The back of a router's dusty-workshop cabinet must close it and carry its supply connections, 60 a year. Measured from the workshop floor and the machine's middle, two 40 mm cross tubes lie behind it, centred 120 and 491 mm up, each with M4 threads at 250 and 398 mm to both sides; the cabinet is 910 mm wide, its top is at 512 mm with 10 mm bevels at the sides, and its side sheets end 32 mm ahead of this part's outer face. It has to take a mains inlet (56 mm hole, four M4 screws at 60 x 60 mm), a keyed 22 mm main switch with a body 50 mm wide and 70 mm high behind, as high as it will go, an M20 cable gland, an M14 air union and an M4 earth stud.

A removable sheet gives access to everything that enters the machine. It is 1.5 mm DC01, laser cut, bent and powder coated, with the earth stud's seat masked to leave bare metal.

The panel runs from 96 to 512 mm, so it covers both tubes, and eight M4 screws hold it to them. Its upper corners follow the cabinet's bevels. Plain sloping edges would leave a gap 14 mm wide and 30 mm long on each side, from the side sheets' ends to this panel, and chips could fall in. So each sloping edge has a tab 11.4 mm wide, turned forward by 30.5 mm and flush with the bevel, which leaves only slits of about 2 mm. The sides turn forward by 30.5 mm, which stiffens the sheet and leaves a 1.5 mm seam to the side sheets.

The main switch sits at 630 mm, on a tongue 100 mm wide that rises from the panel's top edge to 680 mm. IEC 60204-1 asks for a main switch's handle between 0.6 and 1.9 m above the floor. Under the upper tube, which starts at 471 mm, the switch's body would keep it down to 436 mm, 164 mm short of that. A notch 3.2 mm wide in its hole stops it turning with the handle.

Ahead of the tongue the switch's body stands above the cabinet, so two things are asked of the cabinet's designer. One is a steel hood over the body, 100 mm wide, 168 mm high and 100 mm deep, open only towards the tongue and below. It is screwed down to bare metal on the cabinet's top, which earths it, and four M4 screws through the tongue join the two, so that the hood backs the tongue against a push on the handle. The other is a hole of 40 x 25 mm with a rubber edge in the cabinet's top, under the hood and ahead of the upper tube, for the switch's two cables. The mains stays off until the hood is on.

The inlet is straight below the switch, which keeps the live cable between them short. The gland and air union are on the other side, well away from the mains.

The model, in build123d:

```python
"""Rear panel."""

from collections import namedtuple
from itertools import pairwise
from math import cos, radians, sin, tan
from build123d import *

UP = (0, 0, 1)
BACK = (0, 1, 0)
BOTH = (1, -1)
CUT = Mode.SUBTRACT
CLEAR = {3: 3.4, 4: 4.5, 5: 5.5, 6: 6.6, 8: 9.0}
STUD_HOLE = 4.0
SKIN = 1.5
THIN = 1.0
SEAM = 1.5
CAB_HALF = 455
CAB_REAR = 787
BEVEL = 10
REAR_CORNER_Y, REAR_CORNER_WIDTH = 706, 98
INLET_AT, SWITCH_AT, BOND_AT, LINK_AT, AIR_AT = (-250, 240), (-250, 630), (-170, 240), (280, 190), (360, 190)  # on the rear panel
TONGUE = (100, 168)  # carries the main switch: width, and rise above the cabinet's top
KEY_NOTCH = (3.2, 24.1)  # width, and size over hole and notch, IEC 60947-5-1
TUBE = 40
FRAME_LOW = 100
FRAME_TOP = 511
LOW_Z = FRAME_LOW + TUBE / 2
PANEL_SCREWS, CORNER_SCREW = (-250, 250), 398
END_SCREWS = (-CORNER_SCREW, *PANEL_SCREWS, CORNER_SCREW)
DECK_Z = FRAME_TOP + THIN
BUTTON_HOLE = 22.3


def on(x, y, z, way=UP, across=None):
    """A place whose z points along way, and whose x along across."""
    return Location(Plane((x, y, z), x_dir=across, z_dir=way))


def grid(a, b):
    """The corners of a rectangle about the origin."""
    return [(i * a / 2, j * b / 2) for i in BOTH for j in BOTH]


def block(x, y, z, mode=Mode.ADD):
    """A box; each of x, y and z is a size about the origin, or (from, to)."""
    spans = [sorted(s) if isinstance(s, tuple) else (-s / 2, s / 2) for s in (x, y, z)]
    with Locations(tuple(a for a, b in spans)):
        Box(*(b - a for a, b in spans), align=Align.MIN, mode=mode)


def rod(d, z0, z1, where=(Location(),), mode=Mode.ADD):
    with Locations(*[place * Pos(0, 0, (z0 + z1) / 2) for place in where]):
        Cylinder(d / 2, abs(z1 - z0), mode=mode)


def holes(d, depth, where):
    rod(d, 0, -depth, where, CUT)


def outline(plane, points, radius=0):
    with BuildSketch(plane) as sketch:
        Polygon(*points, align=None)
        if radius:
            fillet(sketch.vertices(), radius)
    return sketch.sketch


def plate(plane, points, t, radius=0, mode=Mode.ADD):
    extrude(outline(plane, points, radius), t, dir=plane.z_dir, mode=mode)


def span(xs, ys):
    """A rectangle's corners, anticlockwise."""
    return [(xs[0], ys[0]), (xs[1], ys[0]), (xs[1], ys[1]), (xs[0], ys[1])]


Flange = namedtuple("Flange", "angle length trim flare", defaults=((0, 0), (0, 0)))
Leaf = namedtuple("Leaf", "plane width length")


def flange(plane, a, b, t, spec):
    """Bends a flange from the edge a to b of a sheet that lies on plane, left of that edge. The inside radius is t."""
    a, b, n = plane.from_local_coords(a), plane.from_local_coords(b), plane.z_dir
    along = (b - a).normalized()
    a, b, out = a + along * spec.trim[0], b - along * spec.trim[1], along.cross(n)
    width, turn, rise = (b - a).length, radians(spec.angle), (2 * t if spec.angle > 0 else -t)
    root = outline(Plane(a, x_dir=along, z_dir=out), span((0, width), (0, t)))
    revolve(root, Axis(a + n * rise, -along if spec.angle > 0 else along), abs(spec.angle))
    leaf = Plane(b + out * rise * sin(turn) + n * rise * (1 - cos(turn)), x_dir=-along, z_dir=n * cos(turn) - out * sin(turn))
    flat = spec.length - 2 * t * tan(abs(turn) / 2)
    plate(leaf, [(0, 0), (width, 0), (width + spec.flare[0], flat), (-spec.flare[1], flat)], t)
    return Leaf(leaf, width, flat)


def tray(plane, points, t, flanges):
    """A sheet with its outer face on plane and these outside corners, anticlockwise; flanges rise from the edges with their numbers."""
    corners = [Vector(p) for p in points]
    ways = [(b - a).normalized() for a, b in pairwise(corners + corners[:1])]
    backs = [2 * t * tan(radians(flanges[k].angle / 2)) if k in flanges else 0 for k in range(len(ways))]
    flat = [c + (ways[k] * backs[k - 1] - ways[k - 1] * backs[k]) / ways[k - 1].cross(ways[k]).Z for k, c in enumerate(corners)]
    plate(plane, flat, t)
    return {k: flange(plane, flat[k], flat[(k + 1) % len(flat)], t, spec) for k, spec in flanges.items()}


low, shoulder = FRAME_LOW - 4, DECK_Z - BEVEL
side = Flange(90, CAB_REAR - REAR_CORNER_Y - REAR_CORNER_WIDTH / 2 - SEAM, trim=(0, 0))
with BuildPart() as part:
    tray(Plane.XZ, [(-CAB_HALF, low), (CAB_HALF, low), (CAB_HALF, shoulder), (CAB_HALF - BEVEL, DECK_Z), (BEVEL - CAB_HALF, DECK_Z), (-CAB_HALF, shoulder)], SKIN,
         {1: side, 2: side._replace(trim=(0.5, 4)), 4: side._replace(trim=(4, 0.5)), 5: side})  # the tabs on the bevels stop short of the cabinet's top
    plate(Plane.XZ, span((SWITCH_AT[0] - TONGUE[0] / 2, SWITCH_AT[0] + TONGUE[0] / 2), (shoulder, DECK_Z + TONGUE[1])), SKIN, 5)
    holes(CLEAR[4], SKIN, [on(SWITCH_AT[0] + u, 0, DECK_Z + TONGUE[1] / 2 + v, BACK) for u, v in grid(TONGUE[0] - 16, TONGUE[1] - 32)])  # for the switch's hood
    holes(CLEAR[4], SKIN, [on(x, 0, z, BACK) for x in END_SCREWS for z in (LOW_Z, FRAME_TOP - TUBE / 2)])
    holes(CLEAR[4], SKIN, [on(INLET_AT[0] + u, 0, INLET_AT[1] + v, BACK) for u, v in grid(60, 60)])
    for d, (x, z) in ((56, INLET_AT), (BUTTON_HOLE, SWITCH_AT), (STUD_HOLE, BOND_AT), (20.5, LINK_AT), (14.5, AIR_AT)):
        holes(d, SKIN, [on(x, 0, z, BACK)])
    with Locations((SWITCH_AT[0], 0, SWITCH_AT[1])):
        block(KEY_NOTCH[0], (-SKIN, 0), (0, KEY_NOTCH[1] - BUTTON_HOLE / 2), CUT)

result = part.part
```
